Along the front of each wing of a greenhouse gantry, a smooth cover beam hides a turning 40 mm shaft and ties the wing's tip to its lattice. Lengths are from its inner end, heights from its middle. Plates behind it take M8 bolts 20 mm above and below the middle at 24, 824, 1,694, 2,564 and 3,434 mm; angles on top take single M8 bolts at 3,919, 4,339 and 4,377 mm, 30 mm in front of its rear face. The shaft's axis is 22 mm above the middle. The beam reaches the wing tip at 4,399 mm. No fastener may show in front. A person may lean on it with 500 N. It gets wet; 20 a year, for right and left.

The beam must be long, straight and light, with a clean face. A stock 6063-T6 tube of 150 × 50 × 2.5 mm weighs about 11 kg; a steel one with 1.5 mm walls would weigh 20 kg. Its 150 mm height covers the shaft with 33 mm to spare at the top.

500 N midway between plates 870 mm apart gives 109 N m, or 6 MPa.

Bolts come from behind and above into rivet nuts, so only the rear wall has the ten 11 mm holes and the front stays whole. The three holes for the angles go through top and bottom alike. Turned over, the same piece fits the other wing: the upper holes take nuts and the lower ones drain the tube.

It is sawn, drilled in a jig and painted.

The part in CadQuery (millimetres):

```python
"""Main beam. It stands on its inner end, with its length along z, its height along x and its back toward -y. Top and bottom are drilled alike, so that it serves either wing: the upper holes take rivet nuts, and the lower ones drain it."""

import cadquery as cq

RIVET_NUT = (8, 11, 14)  # thread, shank and length as set
JOINT_GAP = 2
END_POST_X = 3920
TIP_X = 4400
FIRST_NODE = 390
PANEL = 870
PANELS = 4
NODES = [FIRST_NODE + k * PANEL for k in range(PANELS + 1)]
MAIN_BEAM = (150, 50, 2.5)  # height, depth and wall
NODE_BOLTS = (55, 95)
SPLICE_BOLT = 25
ANGLE_BOLT = 30
GUSSET_BOLTS = (4340, 4378)
LOW_NODES = [node + PANEL / 2 for node in NODES[:-1]]


def box_tube(section, length):
    """Rectangular tube from z = 0."""
    width, depth, wall = section
    outside = cq.Workplane("XY").rect(width, depth).extrude(length).edges("|Z").fillet(2 * wall)
    inside = cq.Workplane("XY").rect(width - 2 * wall, depth - 2 * wall).extrude(length).edges("|Z").fillet(wall)
    return outside.cut(inside)


(height, depth, _), start = MAIN_BEAM, JOINT_GAP / 2
back_holes = (
    cq.Workplane("XZ")
    .pushPoints([(up - height / 2, x - start) for x in (SPLICE_BOLT, *LOW_NODES) for up in NODE_BOLTS])
    .circle(RIVET_NUT[1] / 2)
    .extrude(depth)
)
cross_holes = (
    cq.Workplane("YZ")
    .pushPoints([(ANGLE_BOLT - depth / 2, x - start) for x in (END_POST_X, *GUSSET_BOLTS)])
    .circle(RIVET_NUT[1] / 2)
    .extrude(height, both=True)
)

result = box_tube(MAIN_BEAM, TIP_X - start).cut(back_holes).cut(cross_holes)
```
